- A screen at the open side of a robot's turret, which also carries a clip for the wrist's cable harness.
- Datum: midway between two M8 threads, 128 mm apart along x, in upward-facing bosses 26 mm across.
- The clip's M6 screw sits at x = −74, 50 mm up, on a face 61 mm outboard of the thread line that looks inboard.
- Screen the band from 190 to 280 mm up, at least 160 mm wide. Below it, keep a way 90 mm wide open for a hand.
- A cheek wall stands 94 mm outboard. Another harness, up to 23 mm thick, passes with its middle at x = −106.
- The robot arm's stop lugs swing past, 45 to 84 mm outboard. They reach 270 mm from a level axis that lies square to the thread line at x = −370, 390 mm up. The robot's crank swings about the same axis, up to 12 mm outboard, and reaches 465 mm from it.
- People will hold on to it: 200 N at the top edge, either way.
- Indoors, dusty. 400 a year.

One bent sheet gives both the upright screen and its feet, so I laser-cut it from 6 mm steel and make a single bend of 10 mm inside radius. The wall is 176 mm wide and 292 mm high, and ends at x = −92, some 2 mm short of the passing harness. Its top corner there clears the arm's lugs by 28 mm. The corner of the foot below clears the crank by 9 mm.

A cut-out 96 mm wide runs from the feet to 182 mm up. It leaves a hand's way and two legs, 44 and 36 mm wide. The weak place is the feet at their 9 mm holes, where 62 mm of width remains. There 200 N at the top gives 200 × 292 / (62 × 6² / 6) = 157 MPa, and the rounded edges add 2 MPa. S355 keeps more than twice that.

The clip's M6 thread is tapped straight into the 6 mm wall. Six 7 mm holes lie in the upper band. The guard is painted.

Left as the laser cuts them, the sheet's edges and top corners would be sharp where people hold on, where a hand reaches through and beside the passing harness. So all edges but those of the three screw holes are rounded by 1 mm, and the two top corners by 10 mm. These corners begin 282 mm up, just above the band to be screened.

CAD program (CadQuery, mm):

```python
"""Cable guard. The brief's datum lies at (0, -128, 560) here; z points up, and outboard is -y."""

import math
import cadquery as cq

CLEARANCE = {3: 3.4, 4: 4.5, 5: 5.5, 6: 6.6, 8: 9, 10: 11, 12: 13.5, 16: 17.5, 20: 24}
GUARD_FEET, GUARD_Z = [(-64, -128), (64, -128)], 560
thick, radius, start, stop = 6, 10, -92, 84
GUARD_CORNER, GUARD_EDGE = 10, 1  # radii of the two top corners, and of all edges that hands and cables may touch


def is_sharp(solid, edge):
    """Whether two faces meet at an angle along an edge; at a bend's limits and a hole's seam they don't."""
    middle = edge.positionAt(0.5)
    normals = [face.normalAt(middle) for face in solid.Faces() if any(edge.isSame(e) for e in face.Edges())]
    return len(normals) == 2 and math.degrees(normals[0].getAngle(normals[1])) > 20


bend = radius + thick
outboard = cq.Workplane("XZ", origin=(0, -195, 0))

guard = (
    cq.Workplane("YZ")
    .workplane(offset=start)
    .moveTo(-195, 852)
    .lineTo(-195, GUARD_Z + bend)
    .tangentArcPoint((-195 + bend, GUARD_Z), relative=False)
    .lineTo(-114, GUARD_Z)
    .lineTo(-114, GUARD_Z + thick)
    .lineTo(-195 + bend, GUARD_Z + thick)
    .tangentArcPoint((-195 + thick, GUARD_Z + bend), relative=False)
    .lineTo(-195 + thick, 852)
    .close()
    .extrude(stop - start)
)

window = (
    cq.Workplane("XZ", origin=(0, -95, (GUARD_Z - 20 + 742) / 2))
    .rect(96, 742 - (GUARD_Z - 20))
    .extrude(101)
    .edges("|Y")
    .fillet(6)
)

guard = (
    guard.cut(window)
    .copyWorkplane(outboard)
    .pushPoints([(-50, 810), (-50, 830), (40, 810), (40, 830), (-20, 780), (10, 780)])
    .hole(7)
)
guard = guard.edges("|Y").edges(">Z").fillet(GUARD_CORNER)

sharp = [edge for edge in guard.edges().vals() if is_sharp(guard.val(), edge)]
guard = guard.newObject(sharp).fillet(GUARD_EDGE)  # the screw holes follow, and keep their edges

guard = (
    guard.copyWorkplane(cq.Workplane("XY", origin=(0, 0, GUARD_Z + thick)))
    .pushPoints(GUARD_FEET)
    .hole(CLEARANCE[8])
)

# Clip screw
guard = guard.copyWorkplane(outboard).pushPoints([(-74, GUARD_Z + 50)]).hole(6)

result = guard
```
